Needed: 8,000 a year of the fastener that holds a hand plane's cutter to the plate on top of it. The user slackens it at every sharpening.

From the cutter's underside upward:
- Cutter, 2 mm thick, with a lengthwise slot 11 mm wide. The slot ends in a round eye of 17.5 mm. With the fastener slack, the cutter should slide along and lift off over the eye.
- Plate with a 7.94 × 1.411 mm thread, 3.6 mm long.
- The next part above lies 7.5 mm from the cutter's underside.

Below the cutter, the fastener sits in a pocket 4 mm deep and 20 mm wide, and must not touch its floor. It is turned from below with an ordinary screwdriver.

The head has two limits: it must bridge an 11 mm slot and pass a 17.5 mm eye. At 16 mm across it bears on 2.5 mm of cutter on each side and drops through the eye with 1.5 mm to spare, so the screw never has to come right out.

It is 3.5 mm high including a low crown, which leaves 0.5 mm under it in the pocket. The slot is 1.2 mm wide and 1.8 mm deep.

The shank is 6 mm long. Cutter and thread take 2 + 3.6 = 5.6 mm, so the tip stands 0.4 mm proud and uses nearly all of the short thread, yet stays 1.5 mm below the part above.

Cold-heading steel lets the wide, thin head be upset from wire. A black finish and oil are enough inside the plane.

The model, in FreeCAD:

```python
"""Chipbreaker screw, drawn upside down: z = 0 is the cutter's underside, and the head, which hangs below it in the plane, points to +z."""

from math import radians, sqrt, tan

import FreeCAD as App
import Part
from FreeCAD import Vector

BREAKER_THREAD = (7.94, 1.411)  # 5/16-18 BSW
TIP = 0.6
BREAKER_SCREW = BREAKER_THREAD, 6, 16, 3.2, 0.3
DRIVER_SLOT = 1.2, 1.8


def slotted(blank, top):
    """The blank with a screwdriver slot in its top."""
    width, depth = DRIVER_SLOT
    slot = Part.makeBox(20, width, depth + 1, Vector(-10, -width / 2, top - depth))
    return blank.cut(slot)


def screw(thread, length, head_d, rim, crown, slope=0):
    r, rise = thread[0] / 2, (head_d - thread[0]) / 2 * tan(radians(slope))
    top = rim + crown
    crown_r = ((head_d / 2) ** 2 + crown**2) / (2 * crown)
    crown_mid = Vector(head_d / 4, 0, top - crown_r + sqrt(crown_r**2 - (head_d / 4) ** 2))
    outline = Part.makePolygon([
        Vector(0, 0, top),
        Vector(0, 0, -length),
        Vector(r - TIP, 0, -length),
        Vector(r, 0, TIP - length),
        Vector(r, 0, 0),
        Vector(head_d / 2, 0, rise),
        Vector(head_d / 2, 0, rim),
    ])
    dome = Part.Arc(Vector(head_d / 2, 0, rim), crown_mid, Vector(0, 0, top)).toShape()
    profile = Part.Face(Part.Wire(outline.Edges + [dome]))
    blank = profile.revolve(Vector(0, 0, 0), Vector(0, 0, 1), 360)
    return slotted(blank, top)


result = screw(*BREAKER_SCREW)
Part.show(result)
```
